Under the seat of a home rowing machine sits the piece that joins the cushion to its rollers. Measure from the cushion board's underside, at its middle. Four M6 screws go up into the board, 45 mm fore and aft and 38 mm to each side. The rail below is 100 mm wide and 40 deep, its top 44 mm down. Two M8 axles lie across it 30 mm down, 72 mm fore and aft, each with a stack of rollers and spacers 113 mm long. Two lower rollers, 20 mm across, run under the rail's edges on M8 bolts 95 mm down, at mid-length. Rubber stops on the rail's sides, 32 mm across and standing 13 mm out, are centred 67 mm down; they must end the travel, but the upper rollers have to roll on past them. The user's 1,400 N may rest on one axle. Sweat drips on it. Make 3,000 a year.

A U-shaped bracket reaches from the cushion down both sides of the rail, so one piece holds all six rollers. It is laser-cut from 3 mm mild steel, bent on the brake and powder coated against sweat.

The ears stand 113.6 mm apart inside. That gives the 113 mm stacks 0.6 mm of play to go in past the coat, until the axle bolts draw the ears shut. If one axle carries all the load, each hole takes 700 N, or 700 / (8 × 3) = 29 MPa on its edge.

The piece is 190 mm long, to take both axles. The ears end 46 mm down, 5 mm above the stops. Only a 54 mm wide lug in the middle of each goes on, to 105 mm. It carries the lower roller, and its edges meet the stops, so the upper rollers can run past them.

CAD program (OpenSCAD, mm):

```openscad
// Carriage.

$fn = 96;

SIDES = [-1, 1];
SHEET = 3.04;
BEND_R = 3.5;
CLEAR_6 = 6.6;  // bolt holes
CLEAR_8 = 8.5;
SNUG = 0.6;
RAIL_H = 40;
RAIL_Z = 380;
RAIL_LOW = RAIL_Z - RAIL_H / 2;
RAIL_TOP = RAIL_Z + RAIL_H / 2;
SEAT_Z = 444;
CARRIAGE_L = 190;
CARRIAGE_INNER = 113 + SNUG;
CARRIAGE_LUG = 54;
AXLE_X = 72;
SEAT_BOLTS = [for (a = SIDES) for (s = SIDES) [a * 45, s * 38]];
ROLLER_D = 28;
KEEPER_D = 20;
AXLE_Z = RAIL_TOP + ROLLER_D / 2;
KEEPER_Z = RAIL_LOW - 1 - KEEPER_D / 2;
EAR_R = 8;
eps = 0.01;

// A rectangle hanging from y = 0, with its two top corners rounded.
module arch(w, h, r) {
    hull() {
        for (s = SIDES)
            translate([s * (w / 2 - r), -r])
                circle(r);
        translate([-w / 2, -h])
            square([w, h - r]);
    }
}

// A U bracket: the back of its web on z = 0 from x0 to x1, and two ears of the side view given as child.
module channel(inner, x0, x1, t = SHEET, r = BEND_R) {
    intersection() {
        translate([x0, 0, 0])
            rotate([90, 0, 90])
                linear_extrude(x1 - x0)
                    difference() {
                        arch(inner + 2 * t, inner, r + t);
                        translate([0, -t])
                            arch(inner, inner, r);
                    }
        rotate([90, 0, 0])
            linear_extrude(2 * inner, center = true)
                children();
    }
}

half = CARRIAGE_L / 2;
lug = CARRIAGE_LUG / 2;
skirt = RAIL_TOP - 2 - SEAT_Z;
axle = AXLE_Z - SEAT_Z;
keeper = KEEPER_Z - SEAT_Z;

module axles() {
    for (p = [[-AXLE_X, axle], [AXLE_X, axle], [0, keeper]])
        translate(p)
            circle(d = CLEAR_8);
}

// The side view runs on above the web, so that the web's ends stay square.
module ear() {
    top = 2 * EAR_R;
    difference() {
        offset(r = EAR_R) offset(r = -2 * EAR_R) offset(delta = EAR_R)
            union() {
                translate([-half, skirt])
                    square([2 * half, top - skirt]);
                translate([-lug, keeper - KEEPER_D / 2])
                    square([2 * lug, top - keeper + KEEPER_D / 2]);
            }
        axles();
    }
}

module seat_bolts() {
    for (p = SEAT_BOLTS)
        translate([p[0], p[1], -SHEET - eps])
            cylinder(d = CLEAR_6, h = SHEET + 2 * eps);
}

difference() {
    channel(CARRIAGE_INNER, -half, half) ear();
    seat_bolts();
}
```
